- Frame ring between the brake section and the stator section of a motor, enclosing winding heads and leads that need 168 mm of clear bore.
- Datum: its front joint face; the rear joint face is at 20.
- Front neighbour: a spigot 181.9 mm across and 6 long, with its own O-ring.
- Rear neighbour: a 182 mm recess, 6.3 deep, to be sealed with 1.5 mm cord.
- Both neighbours are 192 mm square outside, with open channels 31 mm deep at the corners.
- Flange screws, 76 mm out and 76 mm up or down from the axis, need a clear radius of 13 mm for their key as far back as 11.5.
- Four M8 tie screws pass through at 84 mm out, 52 mm up and down, and clamp the frame.
- IP65, about 115 °C, 600 a year.

The ring continues its neighbours' outline, so it is 192 mm square with the same four channels. At 600 a year a sand casting in A356 gives that outline without milling. Its 1° draft falls away on both sides of a parting line 11.5 mm back, where the key's reliefs also end.

The outline stays as cast; the joints, the bore and the screw holes are machined. In front is a 182 mm recess, 6.3 mm deep, so the 6 mm spigot cannot bottom before the faces meet. Behind is a 181.9 mm spigot, 6 mm long, with a 2 mm groove for the O-ring.

The 170 mm bore clears the leads and leaves the spigot 6 mm thick, or 4.8 under the groove. The thinnest walls are about 3 mm, between the front recess and the reliefs in the channels, and between the recess and the 9 mm holes of the tie screws. The clamping force does not pass at the reliefs; at the holes it does, but there it has over 7 mm of metal toward the outside and the channels.

The model, in OpenSCAD:

```openscad
// Band. z runs rearward along the motor's axis, with y up; the front joint face, the brief's datum, lies at z = 86.

$fn = 96;
FINE = 360;  // facets of the large rings
eps = 0.01;

DRAFT = tan(1);
STOCK = 2.5;  // on the machined faces of castings
PILOT_PLAY = 0.1;
FLANGE_BOLTS = [for (a = [45, 135, 225, 315]) 215 / 2 * [cos(a), sin(a)]];
HALF = 96;
CHANNEL = 65;
LOBE_R = 10;
CHANNEL_R = 12;
RELIEF_R = 13;
RELIEF_END_AT = 97.5;
BAND_AT = 86;
STATOR_AT = 106;
SPIGOT_D = 182;
SPIGOT_LONG = 6;
FRAME_BORE = 170;
GLAND_DEEP = 1.15;
GLAND_WIDE = 2;
TIES = [for (x = [-84, 84], y = [-52, 52]) [x, y]];
TIE_HOLE = 9;
SPIGOT_CHAMFER = 0.8;

// A ring from a profile of (diameter, z) points.
module ring(profile)
    rotate_extrude($fn = FINE)
        polygon([for (p = profile) [p[0] / 2, p[1]]]);

// The anticlockwise outline at z, grown all round.
function rounded(z, grow = 0) =
    let (steps = $fn / 4,
         // centre x, centre y, radius, first angle, sweep
         arcs = [[HALF - LOBE_R, CHANNEL - LOBE_R, LOBE_R + grow, 0, 90],
                 [CHANNEL + CHANNEL_R, CHANNEL + CHANNEL_R, CHANNEL_R - grow, 270, -90],
                 [CHANNEL - LOBE_R, HALF - LOBE_R, LOBE_R + grow, 0, 90]])
    [for (turn = [0, 90, 180, 270], arc = arcs, k = [0 : steps])
        let (a = arc[3] + arc[4] * k / steps,
             x = arc[0] + arc[2] * cos(a),
             y = arc[1] + arc[2] * sin(a))
        [x * cos(turn) - y * sin(turn), x * sin(turn) + y * cos(turn), z]];

// The four-lobed frame, drafted both ways from RELIEF_END_AT.
module frame() {
    sections = [for (z = [BAND_AT - STOCK, RELIEF_END_AT, STATOR_AT + STOCK])
        rounded(z, -abs(z - RELIEF_END_AT) * DRAFT)];
    n = len(sections[0]);
    polyhedron(
        points = [for (section = sections, p = section) p],
        faces = [
            [for (i = [0 : n - 1]) i],
            [for (i = [n - 1 : -1 : 0]) 2 * n + i],
            for (level = [0, n], i = [0 : n - 1], upper = [true, false])
                let (a = level + i, b = level + (i + 1) % n)
                upper ? [a, a + n, b + n] : [a, b + n, b]
        ],
        convexity = 6);
}

// Room for the flange screws and their key in the four channels.
module reliefs(start, end, r_start, r_end)
    for (p = FLANGE_BOLTS)
        translate([p[0], p[1], start])
            cylinder(h = end - start, r1 = r_start, r2 = r_end);

// O-ring groove in the spigot that begins at start.
module gland(start)
    ring([[SPIGOT_D - 2 * GLAND_DEEP, start + 2],
          [SPIGOT_D + 1, start + 2],
          [SPIGOT_D + 1, start + 2 + GLAND_WIDE],
          [SPIGOT_D - 2 * GLAND_DEEP, start + 2 + GLAND_WIDE]]);

// The machined end of a section whose spigot points rearward from face.
function spigot_skin(face) = [
    [260, face],
    [SPIGOT_D - PILOT_PLAY, face],
    [SPIGOT_D - PILOT_PLAY, face + SPIGOT_LONG - SPIGOT_CHAMFER],
    [SPIGOT_D - PILOT_PLAY - 2 * SPIGOT_CHAMFER, face + SPIGOT_LONG]
];

// The counterbore that takes a spigot, from its floor to the face.
function recess(face, d = SPIGOT_D) = [
    [d, face + SPIGOT_LONG + 0.3],
    [d, face + 0.8],
    [d + 1.6, face]
];

BAND_SKIN = concat(
    [[FRAME_BORE, STATOR_AT + SPIGOT_LONG],
     [FRAME_BORE, BAND_AT + SPIGOT_LONG + 0.3]],
    recess(BAND_AT),
    [[260, BAND_AT]],
    spigot_skin(STATOR_AT));

module band_casting() {
    frame();
    translate([0, 0, STATOR_AT])
        cylinder(h = SPIGOT_LONG + 2, d1 = SPIGOT_D + 5, d2 = SPIGOT_D + 4, $fn = FINE);
}

module band()
    difference() {
        intersection() {
            band_casting();
            ring(BAND_SKIN);
        }
        reliefs(BAND_AT - STOCK, RELIEF_END_AT, RELIEF_R + 0.3, RELIEF_R);
        gland(STATOR_AT);
        for (p = TIES)
            translate([p[0], p[1], BAND_AT - eps])
                cylinder(h = STATOR_AT - BAND_AT + 2 * eps, d = TIE_HOLE);
    }

band();
```
